Each leg of a driverless truck ends in a safety scanner that would be the first thing to hit a rack. One of these stands above each scanner and one below.

Datum: the steel end plate that the scanner is screwed to, and the scanner's centreline.
- The scanner is 86 mm high, 50 wide and 56 deep. It looks out level, to the front and both sides.
- Its cable plugs in from above, 28 in front of the plate; the plug is up to 16 across.
- The fork carriage passes 38 inboard of the centreline; the load wheel begins 50 outboard.
- Pallets are set down 95 in front of the plate.
- The truck can push with 8 kN head-on. A pallet may press on the tip with 1 kN from above.
- The end plate can be welded to.
- 600 a year.

To meet a rack first, the guard must reach past the scanner: it is 68 deep, 12 more than the scanner, and still 27 short of where pallets are set down. It is 60 wide, which covers the scanner's width and stays clear of carriage and wheel.

I cut it from 12 mm S355. Head-on, 8 kN over the section at the hole is 8,000/(42 x 12) = 16 MPa. The load from above is harder: 1,000 x 68/1,440 = 47 MPa at the weld, so it keeps its shape.

An 18 mm hole, 28 from the plate, lets the plug through. Only the upper guard needs it, but with the hole in all of them one piece serves above and below, left and right. The front corners are rounded to R12, so they don't catch on pallets.

CAD program (build123d, mm):

```python
"""Scanner guard. One above each front scanner and one below it meet a pallet or a rack before it does.

z runs forward from the end plate and x runs inboard; the scanner's centreline is at x = -8.
"""

import math
from build123d import *

STOP_T = 12
SCANNER_SET = 8
GUARD_L = 68
CUT = Mode.SUBTRACT


def across(y):
    """Sketch plane in (x, z); it extrudes toward -y."""
    return Plane.XZ.offset(-y)


def corner_edges(corners, closed=True):
    """Lines and arcs through corners (u, v) or (u, v, radius)."""
    points, turns, edges = [Vector(*c[:2]) for c in corners], [], []
    for k, p in enumerate(points):
        r = corners[k][2] if len(corners[k]) > 2 else 0
        if r:
            a, b = (points[k - 1] - p).normalized(), (points[(k + 1) % len(points)] - p).normalized()
            half = math.radians(a.get_angle(b)) / 2
            turns.append((p + a * (r / math.tan(half)), p + (a + b).normalized() * (r / math.sin(half) - r), p + b * (r / math.tan(half))))
        else:
            turns.append((p, None, p))
    for k, (start, middle, end) in enumerate(turns):
        if middle is not None:
            edges.append(Edge.make_three_point_arc(start, middle, end))
        following = turns[(k + 1) % len(turns)][0]
        if (closed or k + 1 < len(turns)) and (following - end).length > 1e-5:
            edges.append(Edge.make_line(end, following))
    return edges


def corner_face(corners):
    return Face(Wire(corner_edges(corners)))


def outline(*corners, mode=Mode.ADD):
    add(corner_face(corners), mode=mode)


def discs(d, *centres, mode=Mode.ADD):
    with Locations(*centres):
        Circle(d / 2, mode=mode)


def holes(d, *centres):
    discs(d, *centres, mode=CUT)


with BuildPart() as ear:
    with BuildSketch(across(0)):
        outline((-27 - SCANNER_SET, 0), (25, 0), (25, GUARD_L, 12), (-27 - SCANNER_SET, GUARD_L, 12))
        holes(18, (-SCANNER_SET, 28))  # for the plug
    extrude(amount=STOP_T)

result = ear.part
```
